On a spray robot, a hose chain stands on a shelf that is screwed to the roof of a sheet-steel valve cabinet and runs out behind it. The shelf also overhangs the cabinet's side wall by 16 mm. Back up the wall's upper edge there, so the shelf does not bear on the thin edge alone. Datum: the wall's front edge and the shelf's underside. The wall is 3 mm mild steel, 153 mm long, and its front corner is rounded for the first 6 mm. A filter's bracket sits on the same wall from 126 to 146 mm back, with its top 87 mm below the shelf. Chain and hoses weigh about 50 N and shake with the arm. Painted with the cabinet; 360 a year.

The load is small and comes down on the edge of a sheet, so a flat plate welded against the wall is enough. Its top edge lies level under the shelf and doubles the 3 mm wall there to 6 mm.

It is laser-cut from the same 3.04 mm sheet as the cabinet: equal thicknesses weld well, and the piece can be nested in the cabinet's offcuts. It starts 6 mm back, where the corner's bend ends and the wall is flat, and runs 144 mm, to 3 mm short of the rear edge.

The front end is 96 mm deep, to spread the weld down the wall. A rectangle of that depth would foul the filter's bracket by 9 mm, so the lower edge rises to the rear. Over the bracket it stays more than 50 mm clear. The ends of the slope are 3 mm blunt, not knife edges.

CAD program (CadQuery, mm):

```python
"""Shelf gusset.

The origin is its upper front corner, at the shelf's underside and 6 mm behind the wall's front edge; x runs rearward, y up and z away from the wall.
"""

import cadquery as cq

SHEET = 3.04
SHELF_GUSSET = (144, 96)  # on the cabinet's near wall, under the shelf

length, height = SHELF_GUSSET
result = (
    cq.Workplane("XY")
    .polyline([(0, 0), (0, -height), (SHEET, -height), (length, -SHEET), (length, 0)])
    .close()
    .extrude(SHEET)
)
```
